Electronics on the rear deck of an outdoor robot sit in a box open at the top. Design its lid.

The box is 200 by 100 mm outside, with 6 mm corner radii and walls 4 mm thick. A foam gasket as wide as the wall lies on its rim and has to be squeezed evenly all round, from 1.5 to 1 mm. Four pillars inside, 183.2 by 84.4 mm apart and centred in the box, stand 1 mm above the rim. They have M4 threads, and their screws come with nylon sealing washers 9 mm across.

Crews take the lid off in the field to reach the circuit board, then wash the robot down. Nothing may stand up from the lid but the screws. Needed: 60 a year.

With only four screws, up to 183 mm apart, the lid itself has to keep the gasket squeezed in between. Stiffness therefore matters more than strength, and it grows with the cube of thickness: a 6 mm plate is eight times as stiff as a 3 mm one. At 200 by 100 mm it still weighs only about 0.3 kg.

The outline matches the box, so the plate covers the whole gasket without an overhang. It bears on the pillars, which set the squeeze however hard the screws are turned.

The four 4.5 mm holes lie inside the gasket's line, so the flat top face is what the nylon washers seal on. That rules out countersinks. The lid is cut by laser from 6061-T6, drilled in a jig and anodised.

CAD program (FreeCAD, mm):

```python
"""Box lid, drawn in its place on the robot: z is up, the underside lies at z = 230 and the box's centre at x = 0, y = 575."""

import FreeCAD as App
import Part
from FreeCAD import Vector

DECK = 155
BOX = (-100, 100, 525, 625)
BOX_R = 6
PILLAR_H = 75
LID_T = 6
LID_TOP = DECK + PILLAR_H + LID_T


def grid(us, vs):
    return [(u, v) for u in us for v in vs]


def both(half, middle=0):
    return middle - half, middle + half


CLEARANCE = {2.9: 3.4, 3: 3.4, 4: 4.5, 5: 5.5, 6: 6.6, 8: 9}
PILLAR_AT = grid(both(91.6), (532.8, 617.2))  # they locate the box and set its gasket's squeeze
SCREW_D = 4
SCREW_LENGTH = 12


def cleared(shape):
    """Clearance holes"""
    bottom = LID_TOP + 0.8 - SCREW_LENGTH
    holes = [Part.makeCylinder(CLEARANCE[SCREW_D] / 2, SCREW_LENGTH, Vector(x, y, bottom)) for x, y in PILLAR_AT]
    return shape.cut(holes)


x0, x1, y0, y1 = BOX
lid = Part.makeBox(x1 - x0, y1 - y0, LID_T, Vector(x0, y0, LID_TOP - LID_T))
corners = [e for e in lid.Edges if abs(e.Vertexes[0].Z - e.Vertexes[-1].Z) > LID_T / 2]
lid = lid.makeFillet(BOX_R, corners)
lid = cleared(lid)

result = lid
Part.show(result)
```
